Inside a robot's forearm, a fixed tube keeps the torch cable away from a fast hollow shaft. Design the piece that holds the tube's rear end in the elbow casting and leads the cable in.

- Datum: the casting's rear spot face, 80 mm across; forward is positive
- Casting: wall 7 mm thick, bore 60 mm, three M4 threads on a 68 mm circle, reached from the rear
- Tube: 53 mm outside, 50 mm inside; its front end rests in a bush about 380 mm ahead
- The hollow shaft starts 17 mm ahead and spins at up to 3,600 rpm; nothing may touch it
- Cable: 14 mm thick; it moves and twists in the mouth whenever the arm works
- Piece and tube must draw out together to the rear, for a belt change
- 600 a year

Everything has to leave by the rear, so the flange sits on the casting's rear face and its spigot points forward. It is turned from 6061 hollow bar, which suits concentric fits. Anodising hardens the mouth where the cable rubs.

The spigot is 59.96 mm for the 60 mm bore. It runs 12 mm forward, through the wall, and stops 5 mm short of the spinning shaft. The tube's socket is 25 mm long and 53.1 mm in diameter, which leaves a thin gap for adhesive. A shoulder at its rear has the tube's own 50 mm bore, so the cable meets no step.

Behind the flange a short sleeve opens from 50 to 56 mm, so the cable enters over a smooth 3 mm radius, which runs into the bore and the rear face without a corner. Two plain cones in its place would leave three corners of 22 to 37 degrees, which would wear the cable's jacket as it moves and twists. The flange itself is 4 mm thick and 78 mm across, with three 4.5 mm holes. That leaves room for low screw heads beside the 59 mm sleeve.

The model, in CadQuery:

```python
"""Guide flange. Z points forward, and the casting's rear spot face lies at z = 71."""

import math
import cadquery as cq

PILOT_PLAY = 0.04  # comes off a spigot's diameter
CLEAR = {3: 3.4, 4: 4.5, 5: 5.5, 6: 6.6, 8: 9, 10: 11}
BELT_FLOOR = 78
GUIDE_SEAT = 71
HOSE_BORE = 50

GUIDE_D = 53
GUIDE_MOUTH = 52
MOUTH_R = 3  # the cable moves and twists over this edge
GUIDE_FROM = 58

bore_r = HOSE_BORE / 2
guide_r = (GUIDE_D + 0.1) / 2
pilot_r = (60 - PILOT_PLAY) / 2
mouth_mid = MOUTH_R * (1 - math.sqrt(0.5))

flange = (
    cq.Workplane("XZ")
    .moveTo(bore_r + MOUTH_R, GUIDE_MOUTH)
    .lineTo(29, GUIDE_MOUTH)
    .lineTo(29.5, GUIDE_MOUTH + 0.5)
    .lineTo(29.5, GUIDE_SEAT - 4)
    .lineTo(39, GUIDE_SEAT - 4)
    .lineTo(39, GUIDE_SEAT)
    .lineTo(pilot_r, GUIDE_SEAT)
    .lineTo(pilot_r, BELT_FLOOR + 4.5)
    .lineTo(29.5, BELT_FLOOR + 5)
    .lineTo(guide_r + 0.5, BELT_FLOOR + 5)
    .lineTo(guide_r, BELT_FLOOR + 4.5)
    .lineTo(guide_r, GUIDE_FROM)
    .lineTo(bore_r, GUIDE_FROM)
    .lineTo(bore_r, GUIDE_MOUTH + MOUTH_R)
    .threePointArc(
        (bore_r + mouth_mid, GUIDE_MOUTH + mouth_mid),
        (bore_r + MOUTH_R, GUIDE_MOUTH),
    )
    .close()
    .revolve(360, (0, 0), (0, 1))
)

screws = (
    cq.Workplane("XY", origin=(0, 0, GUIDE_SEAT))
    .polarArray(68 / 2, 90, 360, 3)
    .circle(CLEAR[4] / 2)
    .extrude(-4)
)

result = flange.cut(screws)
```
